Two of these hold a conveyor lane on its cabinet, both from the lane's outer side. Take the cabinet's front edge at deck level as datum.

The frame rail is 40 mm wide, flush with the deck, and has a slot for M6 nuts 20 mm in from the edge, running along the cabinet. The lane's side plate has its outer face 77 mm in and spans 26 to 92 mm above the deck. Two M6 screws pass through it 56 mm up and 40 mm apart; they also clamp the plate after belt adjustment. Nothing may stick out past the front edge.

Each bracket carries 80 N, acting 50 mm inward of the plate's outer face. Indoors, in view of students. We need 360 a year.

One bend joins the horizontal rail to the upright plate, so this is an angle laser cut from 4 mm S235, bent once and powder coated. At 360 a year a stamping tool has little to save on such a simple blank.

The foot is 69 mm long and ends 8 mm behind the cabinet's edge. The leg is 78 mm high, 22 mm above its screws and 14 mm below the plate's top. A width of 60 mm takes the leg's screws 40 mm apart and two foot screws 30 mm apart.

If the deck gives no support, the foot bends at the rail's inner edge: 80 N × 87 mm = 7.0 N m. A 60 × 4 mm section has 160 mm³, which makes 44 MPa, far below the steel's 235. All four holes are 6.6 mm and round; the belt adjustment happens in the plate behind.

CAD program (CadQuery, mm):

```python
"""Lane bracket."""

import cadquery as cq

CLEAR = {2.5: 2.9, 3: 3.4, 4: 4.5, 5: 5.5, 6: 6.6, 8: 9, 10: 11}  # clearance holes


def grid(dx, dy, x=0, y=0):
    """The corners of a rectangle about x, y; two spots if one side is 0."""
    return sorted({(x + i * dx / 2, y + j * dy / 2) for i in (-1, 1) for j in (-1, 1)})


P = 40
DECK_Z = 680
LANE_Y = 120
BEAM_W = 70
SIDE_T = 8  # all side plates
LANE_SCREW_Z = 736
END_SCREWS = (165, 205)
LANE_FOOT_SCREWS = 30  # apart
LANE_HALF = BEAM_W / 2 + SIDE_T
LANE_BRACKET = (60, LANE_Y - LANE_HALF - 8, 78, 4)  # wide, foot, leg, thick


def angle(wide, foot, leg, thick):
    """Sheet with one bend along y. The foot lies on z = 0 toward -x, the leg's outer face on x = 0."""
    bend = 2 * thick
    return (
        cq.Workplane("XZ")
        .moveTo(-foot, 0)
        .lineTo(-bend, 0)
        .tangentArcPoint((0, bend), relative=False)
        .lineTo(0, leg)
        .lineTo(-thick, leg)
        .lineTo(-thick, bend)
        .tangentArcPoint((-bend, thick), relative=False)
        .lineTo(-foot, thick)
        .close()
        .extrude(wide / 2, both=True)
    )


thick = LANE_BRACKET[3]

result = (
    angle(*LANE_BRACKET)
    # foot holes, as (x, y)
    .copyWorkplane(cq.Workplane("XY", origin=(0, 0, thick)))
    .pushPoints(grid(0, LANE_FOOT_SCREWS, P / 2 - LANE_Y + LANE_HALF, 0))
    .hole(CLEAR[6], thick)
    # leg holes, as (y, z)
    .copyWorkplane(cq.Workplane("YZ"))
    .pushPoints(grid(END_SCREWS[1] - END_SCREWS[0], 0, 0, LANE_SCREW_Z - DECK_Z))
    .hole(CLEAR[6], thick)
)
```
